- Holds the two thrust bearings of an electric rod cylinder and passes 13.7 kN, either way, into the housing.
- Datum: the seam with the housing; sizes run rearwards, angles anticlockwise from the right, seen from the rear.
- Housing: 144 mm square, bore 130 mm, M10 threads on a 115 mm square, 5 mm dowel at (-50, -50).
- Earth: an M4 screw in the housing's rear face, at radius 69.5 mm, -45°, stands 6.5 mm proud with its terminal. The terminal's barrel, 4.2 mm across, hangs 10 mm forward at radius 60.9 mm.
- Bearing pair: 90 mm across, from 4 to 50 mm. A clamp ring with M100 x 1.5 thread presses on it from the front.
- Rear cover: seam at 66 mm, bore 120 mm, M10 bolts at (36, 59) and every quarter turn from there, dowel at (25, -60).
- Encoder plate: 77.9 mm pilot, 2.5 mm long, seated at 70 mm; four M4 screws on an 87 mm circle, the first at 45°.
- Lead guard in front, seated at -10 mm: three M4 screws on a 115 mm circle, the first at 30°.
- A 6 mm conduit at radius 55 mm, 100°, and 30 l/min of air must pass through.
- Both seams are sealed to IP67 by a 2 mm O-ring on a 137 mm square with 11 mm corners. The front one lies in this part, the rear one in the cover.
- Yearly need: 250.

Everything that locates the screw meets here, so the round features matter most. The block is milled from 6061-T6 plate; spigots, bearing seat and thread are then turned.

The 90 mm seat ends in a shoulder round a 78 mm throat. Under 13.7 kN the shoulder sees about 12 MPa (1,160 mm² inside the bearing's edge chamfer). Pull goes the other way, into the M100 thread, which has a run-out groove next to the seat. The throat also centres the encoder plate.

A 10 mm front spigot fits the housing and a 4 mm rear one fits the cover. The screws into the housing sit in counterbores 11 mm deep, so that the cover closes over their heads and they need no seals of their own. The cover's M10 threads lie beside them.

Three 7 mm holes run through at radius 55 mm. One slides over the conduit, and the other two pass the air at about 6.5 m/s.

The part in CadQuery (millimetres):

```python
"""Bearing block."""

import math
import cadquery as cq

FRAME = 144
CORNER_R = 3
HEAD_L = 56
HOUSING_L = 500
BLOCK_L = 66
X_HOUSING = HEAD_L
X_BLOCK = X_HOUSING + HOUSING_L
SEAM = 0.4  # chamfer on both sides of each seam
PILOT_PLAY = 0.08  # on the diameter of a spigot
CLEAR = {3: 3.4, 4: 4.5, 10: 11}  # clearance holes
PITCH = {3: 0.5, 4: 0.7, 6: 1, 8: 1.25, 10: 1.5}
GLAND_W, GLAND_DEEP = 2.65, 1.5  # groove for the front seam's 2 mm O-ring
BOLT = 10
BOLT_SQUARE = 115
BOLT_TAP = 29
BODY_SEAL_R = 11  # the seam's seal passes outside the bolts
CORNERS = [(u * BOLT_SQUARE / 2, v * BOLT_SQUARE / 2) for u, v in ((1, 1), (-1, 1), (-1, -1), (1, -1))]
DOWEL, DOWEL_L = 5, 16  # ISO 2338
DOWEL_TIGHT, DOWEL_FREE, DOWEL_DRILL = DOWEL - 0.02, DOWEL + 0.1, DOWEL - 0.2
DOWEL_SEAT, DOWEL_ROOM, REAM_STOP = DOWEL_L / 2, DOWEL_L / 2 + 1, 1.5
BLOCK_DOWEL = (-50, -50)
COVER_DOWEL = (25, -60)
SEAT_D = 130  # the housing's bore, which the front spigot fits
LEAD_IN = 1  # chamfer of the large spigots and bores
UNDERCUT_W, UNDERCUT = 4, 0.6  # run-out of an inside thread
THRUST_OD = 90
THRUST_B = 23
X_THRUST = 560
X_SHOULDER = X_THRUST + 2 * THRUST_B
BLOCK_SPIGOT = 10
REAR_SPIGOT_D, REAR_SPIGOT = 120, 4
BLOCK_THROAT_D = 78
RING_THREAD = 100
BLOCK_SEAT = 6
BLOCK_SINK_D = 17.5
BLOCK_SINK = 11
SMALL_TAP = 11  # depth of the M4 threads
WIRE_HOLE, WIRE_LEAD_IN, WIRE_R, WIRE_ANGLE = 7, 0.5, 55, 100  # way of the thermal pair's conduit
AIR_ANGLES = (0, 180)  # two more such holes lead the air that the rod moves to the vent
EARTH_R, EARTH_ANGLE, EARTH_REACH = 69.5, -45, 8.6  # earth screw in the housing's rear face, and how far inward its terminal's barrel hangs
EARTH_ROOM_W, EARTH_ROOM = 10.5, 7.5  # the block's pocket over them
BLOCK_IN = [(RING_THREAD, -BLOCK_SPIGOT, 0.4), (RING_THREAD, BLOCK_SEAT), (THRUST_OD, BLOCK_SEAT, 1), (THRUST_OD, X_SHOULDER - X_BLOCK),
            (BLOCK_THROAT_D, X_SHOULDER - X_BLOCK, 0.4), (BLOCK_THROAT_D, BLOCK_L + REAR_SPIGOT, 0.5)]
BLOCK_OUT = [(SEAT_D - PILOT_PLAY, -BLOCK_SPIGOT, LEAD_IN), (SEAT_D - PILOT_PLAY, 0), (REAR_SPIGOT_D - PILOT_PLAY, BLOCK_L),
             (REAR_SPIGOT_D - PILOT_PLAY, BLOCK_L + REAR_SPIGOT, 0.5)]  # both spigots
GUARD_PCD = 115
GUARD_ANGLE = 30
MOUNT_SCREW_PCD, MOUNT_SCREW_ANGLE = 87, 45
COVER_BOLT = (36, 59)
COVER_BOLTS = [COVER_BOLT, (-COVER_BOLT[1], COVER_BOLT[0]), (-COVER_BOLT[0], -COVER_BOLT[1]), (COVER_BOLT[1], -COVER_BOLT[0])]


def polar(r, angle):
    return r * math.cos(math.radians(angle)), r * math.sin(math.radians(angle))


def spaced(pcd, count, start=0):
    return [polar(pcd / 2, start + 360 * k / count) for k in range(count)]


def chamfered(outside, inside=None):
    """Both outlines of a turned piece as (diameter, z) from front to rear, with their chamfers worked in."""
    loop = outside + (inside or [(0, outside[0][1]), (0, outside[-1][1])])[::-1]
    runs = []
    for k, (d, z, *edge) in enumerate(loop):
        run = [(d, z)]
        if edge:
            c = edge[0]
            run = [(d + math.copysign(2 * c, nd - d), z) if nz == z else (d, z + math.copysign(c, nz - z))
                   for nd, nz, *_ in (loop[k - 1], loop[(k + 1) % len(loop)])]
        runs.append(run)
    return sum(runs[:len(outside)], []), sum(runs[len(outside):], [])[::-1]


def half_section(points):
    """A closed outline on XZ through points (diameter, z)."""
    return cq.Workplane("XZ").polyline([(d / 2, z) for d, z in points]).close()


def turned(outside, inside=None):
    outer, inner = chamfered(outside, inside)
    return half_section(outer + inner[::-1]).revolve()


def bored(inside):
    """The room that a stepped bore takes."""
    inner = chamfered([(2 * FRAME, inside[0][1]), (2 * FRAME, inside[-1][1])], inside)[1]
    return half_section([(0, inner[0][1]), *inner, (0, inner[-1][1])]).revolve()


def band(d0, d1, z, width):
    return half_section([(d0, z), (d1, z), (d1, z + width), (d0, z + width)]).revolve()


def seam_groove(z):
    outer, inner = (
        cq.Workplane("XY", origin=(0, 0, z)).rect(BOLT_SQUARE, BOLT_SQUARE).offset2D(r).extrude(GLAND_DEEP)
        for r in (BODY_SEAL_R + GLAND_W / 2, BODY_SEAL_R - GLAND_W / 2)
    )
    return outer.cut(inner)


def stepped_hole(d, deep, core, drilled):
    """From z = 0 down: the finished size, the rest of the drilled hole and the drill's point."""
    return half_section([(0, 0), (d, 0), (d, -deep), (core, -deep), (core, -drilled), (0, -drilled - 0.18 * core)]).revolve().val()


def blind(thread, tapped, drilled=None):
    return stepped_hole(thread, tapped, thread - PITCH[thread], drilled or tapped + 3 * PITCH[thread])


def dowel_hole(tight):
    d, deep = (DOWEL_TIGHT, DOWEL_SEAT) if tight else (DOWEL_FREE, DOWEL_ROOM)
    return stepped_hole(d, deep, DOWEL_DRILL, deep + REAM_STOP)


def from_front(z, points):
    return [cq.Location((u, v, z), (180, 0, 0)) for u, v in points]


def from_rear(z, points):
    return [cq.Location((u, v, z)) for u, v in points]


GUARD_SCREWS = spaced(GUARD_PCD, 3, GUARD_ANGLE)
MOUNT_SCREWS = spaced(MOUNT_SCREW_PCD, 4, MOUNT_SCREW_ANGLE)
WIRE_POINT = polar(WIRE_R, WIRE_ANGLE)
BLOCK_WAYS = [WIRE_POINT] + [polar(WIRE_R, a) for a in AIR_ANGLES]

bolt_hole, small_hole, free_hole, tight_hole = blind(BOLT, BOLT_TAP), blind(4, SMALL_TAP), dowel_hole(False), dowel_hole(True)

block = (
    cq.Workplane("XY")
    .box(FRAME, FRAME, BLOCK_L, centered=(True, True, False))
    .edges("|Z").fillet(CORNER_R)
    .faces("<Z or >Z").edges().chamfer(SEAM)
    .union(turned(BLOCK_OUT))
    .cut(bored(BLOCK_IN))
    .cut(band(THRUST_OD, RING_THREAD + UNDERCUT, BLOCK_SEAT - UNDERCUT_W, UNDERCUT_W))
    .cut(seam_groove(0))
)
block = (
    block.copyWorkplane(cq.Workplane("XY", origin=(0, 0, BLOCK_L)))
    .pushPoints(CORNERS)
    .cboreHole(CLEAR[BOLT], BLOCK_SINK_D, BLOCK_SINK)
)

for hole, places in (
    (bolt_hole, from_rear(BLOCK_L, COVER_BOLTS)),
    (small_hole, from_front(-BLOCK_SPIGOT, GUARD_SCREWS) + from_rear(BLOCK_L + REAR_SPIGOT, MOUNT_SCREWS)),
    (free_hole, from_front(0, [BLOCK_DOWEL])),
    (tight_hole, from_rear(BLOCK_L, [COVER_DOWEL])),
):
    for place in places:
        block = block.cut(cq.Workplane(obj=hole.moved(place)))

# seen from the front, y points down
front = cq.Plane(origin=(0, 0, -BLOCK_SPIGOT), xDir=(1, 0, 0), normal=(0, 0, -1))
block = (
    block.copyWorkplane(cq.Workplane(front))
    .pushPoints([(u, -v) for u, v in BLOCK_WAYS])
    .cskHole(WIRE_HOLE, WIRE_HOLE + 2 * WIRE_LEAD_IN, 90)
)

earth_room = (
    cq.Workplane("XY", origin=(0, 0, -BLOCK_SPIGOT))
    .center(*polar(EARTH_R - EARTH_REACH / 2, EARTH_ANGLE))
    .slot2D(EARTH_REACH + EARTH_ROOM_W, EARTH_ROOM_W, EARTH_ANGLE)
    .extrude(BLOCK_SPIGOT + EARTH_ROOM)
)
block = block.cut(earth_room)

result = block
```
